A lamp's arm has to slide and turn on its upright and lock anywhere by hand. The upright is a plated 12 mm tube. The arm, a 10 mm tube, runs parallel to it with its axis 28 mm away, and must be fixed in height and direction by an M4 cone-point screw, square to the plane of the two tubes. An M4 clamp screw acts on the upright from the side away from the arm and presses with 375 N. The overhanging head adds a moment of about 0.9 N m. Neither tube's finish may be scraped. Quantity is 20,000 a year, for indoor use.

Two balls joined by a neck put metal round each tube and are pleasant to grip. They are 23 and 19 mm across, cut flat to heights of 18.8 and 15.6 mm. At this volume I die cast them in zinc as one piece, parted on the equator, with both bores cored and then reamed.

The upright's bore is 12.2 mm. Its play of 0.2 mm over some 17 mm of straight bore lets the arm rock by about 0.7 degree when loose, and the clamp takes that up. The arm's bore is 10.2 mm. All four mouths flare by 0.2 mm over 0.8 mm, so no edge scrapes a tube.

The clamp screw's hole has 5.4 mm of thread, over seven pitches. A pocket under the 13 mm neck, 11 x 5 mm, leaves walls of about 3 to 4 mm in place of a thick lump that would cast badly.

The part in CadQuery (millimetres):

```python
"""Slider."""

import math

import cadquery as cq

SCREW_D = 4
DRAFT = 2  # on the straight walls of the slider's core
SLIDER_SPAN = 28
NECK_D = 13
NECK_BLEND = 2
BIG_BALL_D, BIG_BALL_H, BIG_BORE = 23, 18.8, 12.2
SMALL_BALL_D, SMALL_BALL_H, SMALL_BORE = 19, 15.6, 10.2
NECK_POCKET = (11, 5, 3)  # length, width and top of the core under the neck
LEAD_IN, LEAD_IN_L = 0.2, 0.8  # both mouths of each bore flare, so that no edge scrapes a tube


def neck_pocket():
    length, width, top = NECK_POCKET
    x = -(SLIDER_SPAN + (BIG_BORE - SMALL_BORE) / 2) / 2
    return (
        cq.Workplane(cq.Plane((x, 0, top), (1, 0, 0), (0, 0, -1)))
        .sketch()
        .rect(length, width)
        .vertices()
        .fillet(1.8)
        .finalize()
        .extrude(BIG_BALL_D, taper=-DRAFT)
        .faces(">Z")
        .edges()
        .fillet(1)
    )


def slider_bore(d, h):
    """A bore with a lead-in at each mouth."""
    half = [(d / 2 + LEAD_IN, h / 2), (d / 2, h / 2 - LEAD_IN_L)]
    return (
        cq.Workplane("XZ")
        .polyline([(0, h / 2), *half, *[(r, -z) for r, z in half[::-1]], (0, -h / 2)])
        .close()
        .revolve(360, (0, 0, 0), (0, 1, 0))
    )


def neck_blend(ball_d):
    """Where the blend leaves the ball (along, out), and where it meets the neck (along)."""
    ball_r = ball_d / 2
    out = NECK_D / 2 + NECK_BLEND
    along = math.sqrt((ball_r + NECK_BLEND) ** 2 - out**2)
    share = ball_r / (ball_r + NECK_BLEND)
    return along * share, out * share, along


balls = ((0, BIG_BALL_D, BIG_BALL_H, BIG_BORE), (-SLIDER_SPAN, SMALL_BALL_D, SMALL_BALL_H, SMALL_BORE))
big_x, big_y, big_neck = neck_blend(BIG_BALL_D)
small_x, small_y, small_neck = neck_blend(SMALL_BALL_D)

slider = (
    cq.Workplane("XY")
    .moveTo(-SLIDER_SPAN - SMALL_BALL_D / 2, 0)
    .threePointArc((-SLIDER_SPAN, SMALL_BALL_D / 2), (-SLIDER_SPAN + small_x, small_y))
    .tangentArcPoint((-SLIDER_SPAN + small_neck, NECK_D / 2), relative=False)
    .lineTo(-big_neck, NECK_D / 2)
    .tangentArcPoint((-big_x, big_y), relative=False)
    .threePointArc((0, BIG_BALL_D / 2), (BIG_BALL_D / 2, 0))
    .close()
    .revolve(360, (0, 0, 0), (1, 0, 0))
)
for x, d, h, bore in balls:
    for z in (h / 2, -h / 2 - d):
        slider = slider.cut(cq.Workplane("XY", origin=(x, 0, z)).circle(d / 2).extrude(d))
    slider = slider.cut(slider_bore(bore, h).translate((x, 0, 0)))
slider = slider.cut(neck_pocket())

# thumbscrew, and the grub screw behind
slider = slider.cut(cq.Workplane("YZ").circle(SCREW_D / 2).extrude(BIG_BALL_D))
slider = slider.cut(
    cq.Workplane("XZ", origin=(-SLIDER_SPAN, 0, 0)).circle(SCREW_D / 2).extrude(-BIG_BALL_D)
)

result = slider
```
